A stone saw's motor turns at 26,700 rpm and its blade spindle must turn at about 13,000 rpm, with 4 N m in an overload; this is the wheel on the spindle. The motor's pinion has 18 right-hand teeth of 0.8 mm normal module, 20° pressure angle and 22° helix, at 23.73 mm centres. From the face of the spindle bearing's inner ring (z 0), the pinion's teeth span z 5.5 to 16, a retaining ring sits at z 15.5, and the spindle is 12 mm across with a Woodruff key 3 mm wide that stands 1.2 mm proud, centred at z 9.5. A bearing housing surrounds the space up to z 4, with a ring inside it whose lugs leave about 21 mm clear; beyond it the greased chamber is 35.6 mm across. Yearly need: 60,000.

The speeds and the centre distance both give 37 teeth: 26,700 × 18 / 37 = 12,990 rpm. The teeth are left-hand to mesh with the pinion.

At the 15.96 mm pitch radius 4 N m makes 251 N. Over a 9.5 mm face that bends the teeth to about 251 / (9.5 × 0.8 × 0.4) = 83 MPa. Case-hardened 16MnCr5 carries this easily and resists wear. The teeth are hobbed, each 0.06 mm thin, to leave play in the mesh.

The toothed part is 33.5 mm across and cannot enter the bearing housing, so it starts at z 6. A 19 mm hub reaches back through the ring to the bearing and gives the bore its full 15.5 mm length. The hub keeps about 2 mm of steel over the keyway.

The pinion's teeth overlap the face by 0.5 mm at each end, so small errors in position do not shorten the contact.

The part in CadQuery (millimetres):

```python
"""Gear."""

import cadquery as cq
from math import acos, atan, cos, degrees, pi, radians, sin, tan


def polar(r, angle, about=(0, 0)):
    return about[0] + r * cos(radians(angle)), about[1] + r * sin(radians(angle))


MODULE = 0.8
GEAR_TEETH = 37
HELIX = 22
BACKLASH = 0.06
FACE_MODULE = MODULE / cos(radians(HELIX))
GEAR_BORE, GEAR_L, GEAR_FACE, GEAR_HUB, LEAD_IN = 12, 15.5, 9.5, 19, 0.3
GEAR_KEY = (3, 3.7, 10, 2.5)


def toothed(plane, teeth):
    """The section of a 20 degree helical involute wheel with a tooth on +X."""
    pitch, pressure = FACE_MODULE * teeth / 2, atan(tan(radians(20)) / cos(radians(HELIX)))
    base, root, tip = pitch * cos(pressure), pitch - 1.25 * MODULE, pitch + MODULE
    involute = lambda r: tan(acos(base / r)) - acos(base / r)
    half = lambda r: degrees((pi * FACE_MODULE / 2 - BACKLASH) / (2 * pitch) + involute(pitch) - involute(max(r, base)))
    radii = [root + (tip - root) * k / 5 for k in range(6)]
    s = plane.moveTo(*polar(root, -half(root)))
    for a in (360 * k / teeth for k in range(teeth)):
        s = (
            s.spline([polar(r, a - half(r)) for r in radii[1:]], includeCurrent=True)
            .threePointArc(polar(tip, a), polar(tip, a + half(tip)))
            .spline([polar(r, a + half(r)) for r in radii[-2::-1]], includeCurrent=True)
            .threePointArc(polar(root, a + 180 / teeth), polar(root, a + 360 / teeth - half(root)))
        )
    return s.close()


def helix_lead(teeth):
    return pi * FACE_MODULE * teeth / tan(radians(HELIX))


def keyway(bore, key):
    return bore / 2 + key[1] - key[3] + 0.2


teeth = GEAR_TEETH
hand = -1
face = GEAR_FACE
face_z = GEAR_L - GEAR_FACE
hub = GEAR_HUB
length = GEAR_L
bore = GEAR_BORE
key = GEAR_KEY

twist = hand * 360 * face / helix_lead(teeth)
section = cq.Workplane("XY", origin=(0, 0, face_z)).transformed(rotate=(0, 0, -twist / 2))

result = (
    toothed(section, teeth)
    .twistExtrude(face, twist)
    .union(cq.Workplane("XY").circle(hub / 2).extrude(length))
    .cut(cq.Workplane("XY").circle(bore / 2).extrude(length))
    .faces("<Z")
    .edges(cq.selectors.RadiusNthSelector(0))
    .chamfer(LEAD_IN)  # at the hub, which goes on first
    .cut(cq.Workplane("XY").box(keyway(bore, key), key[0], 2 * length, centered=(False, True, True)))
)
```
